- Bears one end of a tilting camera drum in a quadcopter's nose and closes the opening beside it.
- Datum: the tilt axis on the craft's middle plane; (aft, up), and out to the side, in mm.
- Drum's end face 8.5 out. Its pivot has an 8 mm collar to 11.3 out, then a 6.45 mm journal to 13.7.
- A 2.7 mm dog on the drum, at radius 5.7, reaches 11 out. It points aft at the start and turns 90 degrees, until it points up; it must be stopped just beyond both ends, against 19 N.
- Carrier: a flat side 11.5 out, with 2 mm pins at (11.5, -8.0) and (47.5, -11.7) that reach 14.5 out, and M2 threads at (11, -15.7) and (47.5, -6.6).
- Leads lie in an open groove in that side, 10.1 to 12.9 below the axis, and must be kept in.
- The nose's opening leaves a radius of 11.4 and 15.9 out. The fairing behind it leaves 11.3 and 15.8.
- Over the carrier, the underside of the nose's roof is 0.5 below the axis. From 19.3 aft, a tongue of the next shell hangs to 1.9 below the axis. Beside the pins there is room to 19 out.
- 150 a year, outdoors.

Bearing, stop and cover come together in one PA12 piece: a dome of 11 mm radius over the pivot, and a 2.8 mm plate that lies on the carrier and shuts the leads in. Powder printing gives the form. The fits are then cut in one set-up: the 6.5 mm bearing bore, which leaves 0.05 mm of play, and the seats of the pins.

Two round holes would bind if the pins' distance strayed. So the front pin has a reamed hole that places the cheek, and the rear one has a slot, 2.03 x 2.63 mm, that points at the front pin and only stops rotation. Both are blind with 0.5 mm to spare, so the pins can't work out.

The dog runs in a curved groove, 3.2 mm wide, which ends 3 degrees beyond the travel each way. Countersunk M2 screws keep the plate flat.

The part in CadQuery (millimetres):

```python
"""Near cheek. x runs aft from the nose's tip, y to the far side and z up: the tilt axis is at x = 106.5, z = 33.5, and this cheek lies on the -y side."""

import math
import cadquery as cq

CLEAR = {1.6: 1.8, 2: 2.2, 2.5: 2.7, 3: 3.4}
TILT_X, TILT_Z, TILT_RANGE = 106.5, 33.5, 90
DRUM_HALF = 8.5
CHEEK_R, CHEEK_IN, CHEEK_KNEE, CHEEK_OUT = 11, 8.9, 10.5, 15.5
MODULE = 0.5
GEAR_W = 2.8
DRUM_TEETH, IDLER_TEETH = 34, 22  # the tilt gears, on the far side; the idler's axis also places the front pin on this side
GEAR_ANGLE = 35  # slope from drum to idler
JOURNAL_BORE = 6.5
JOURNAL_L = 2.4
BUSH_D = 8
DOG_D = 2.7
DOG_R = 5.7
END_PLAY = 0.3
IDLER_REACH = MODULE * (DRUM_TEETH + IDLER_TEETH) / 2
IDLER_X = TILT_X + IDLER_REACH * math.cos(math.radians(GEAR_ANGLE))
IDLER_Z = TILT_Z - IDLER_REACH * math.sin(math.radians(GEAR_ANGLE))
CRADLE_X, CRADLE_END, CRADLE_HALF, CRADLE_BOTTOM, CRADLE_TOP = 113.5, 158, 11.5, 15, 30
CEILING = 33
CHEEK_SCREWS = [(117.5, 17.8), (154, 26.9)]  # x, z
CHEEK_DOWELS = [(IDLER_X, IDLER_Z), (154, 21.8)]
CHEEK_ARM_T = 2.8
DOWEL_D = 2
DOWEL_END = 14.5
DOWEL_PLAY = 0.5
DOWEL_BOSS, DOWEL_FLOOR = 5, 1.2
DOWEL_SLOT_W, DOWEL_SLOT_RUN = DOWEL_D + 0.03, 0.6  # a cheek's rear pin stands in a slot that points at the front one
DOWEL_SLOT_ANGLE = math.degrees(math.atan2(CHEEK_DOWELS[1][1] - IDLER_Z, CHEEK_DOWELS[1][0] - IDLER_X))
DORSAL_SCREW_X = 128.5
TONGUE_W = 5.4


def beside(y):
    """The plane along the craft at y, facing the near side; sketches on it are in (x, z)."""
    return cq.Workplane("XZ", origin=(0, y, 0))


def bore(at, d, depth):
    return beside(0).moveTo(*at).circle(d / 2).extrude(depth)


def dome_form():
    """A camera cheek's dome about the tilt axis."""
    return (
        cq.Workplane("XY")
        .moveTo(0, -CHEEK_IN)
        .lineTo(0, -CHEEK_OUT)
        .ellipseArc(CHEEK_R, CHEEK_OUT - CHEEK_KNEE, 270, 360)
        .lineTo(CHEEK_R, -CHEEK_IN)
        .close()
        .revolve(360, (0, 0, 0), (0, 1, 0))
    )


def dog_slot(depth):
    """The arc-shaped slot in which the drum's dog travels."""
    start, end = -0.5, TILT_RANGE + 0.5
    inner, outer = DOG_R - (DOG_D + 0.5) / 2, DOG_R + (DOG_D + 0.5) / 2

    def polar(r, angle):
        a = math.radians(angle)
        return TILT_X + r * math.cos(a), TILT_Z + r * math.sin(a)

    return (
        beside(0)
        .moveTo(*polar(outer, start))
        .threePointArc(polar(outer, (start + end) / 2), polar(outer, end))
        .tangentArcPoint(polar(inner, end), relative=False)
        .tangentArcPoint(polar(inner, start), relative=False)
        .tangentArcPoint(polar(outer, start), relative=False)
        .close()
        .extrude(depth)
    )


def make_near_cheek():
    """A dome with the drum's bearing, on a plate that is dowelled to the cradle."""
    floor = DRUM_HALF + GEAR_W + END_PLAY
    step, high = DORSAL_SCREW_X - TONGUE_W / 2 - 0.6, CEILING - 0.4
    outline = [(TILT_X, high), (TILT_X, TILT_Z - 7), (CRADLE_X - 1, CRADLE_BOTTOM), (CRADLE_END - 1.5, CRADLE_BOTTOM), (CRADLE_END, CRADLE_BOTTOM + 1.5),
               (CRADLE_END, CRADLE_TOP - 1.5), (CRADLE_END - 1.5, CRADLE_TOP), (step, CRADLE_TOP), (step - 2, high)]
    part = dome_form().translate((TILT_X, 0, TILT_Z))
    part = part.union(beside(-CRADLE_HALF).polyline(outline).close().extrude(CHEEK_ARM_T))

    # a blind hole places the cheek and a blind slot keeps it from turning, so the pins' distance may stray
    boss_l = DOWEL_END + DOWEL_PLAY + DOWEL_FLOOR - CRADLE_HALF
    part = part.union(beside(-CRADLE_HALF).moveTo(*CHEEK_DOWELS[0]).circle(DOWEL_BOSS / 2).extrude(boss_l))
    part = part.union(
        beside(-CRADLE_HALF)
        .pushPoints([CHEEK_DOWELS[1]])
        .slot2D(DOWEL_SLOT_RUN + DOWEL_BOSS, DOWEL_BOSS, DOWEL_SLOT_ANGLE)
        .extrude(boss_l)
    )
    part = part.cut(bore(CHEEK_DOWELS[0], DOWEL_D, DOWEL_END + DOWEL_PLAY))
    part = part.cut(
        beside(0)
        .pushPoints([CHEEK_DOWELS[1]])
        .slot2D(DOWEL_SLOT_RUN + DOWEL_SLOT_W, DOWEL_SLOT_W, DOWEL_SLOT_ANGLE)
        .extrude(DOWEL_END + DOWEL_PLAY)
    )
    part = part.cut(bore((TILT_X, TILT_Z), JOURNAL_BORE, floor + JOURNAL_L + 0.1))

    # room for the bush, and stops 3 degrees beyond the travel
    part = part.cut(bore((TILT_X, TILT_Z), BUSH_D + 0.8, floor))
    part = part.cut(dog_slot(floor))

    # clearance holes with countersinks for ISO 10642 heads
    return (
        part.copyWorkplane(beside(-CRADLE_HALF - CHEEK_ARM_T))
        .pushPoints(CHEEK_SCREWS)
        .cskHole(CLEAR[2], 2 * (1.12 * 2 + 0.01), 90, CHEEK_ARM_T + 1)
    )


result = make_near_cheek()
```
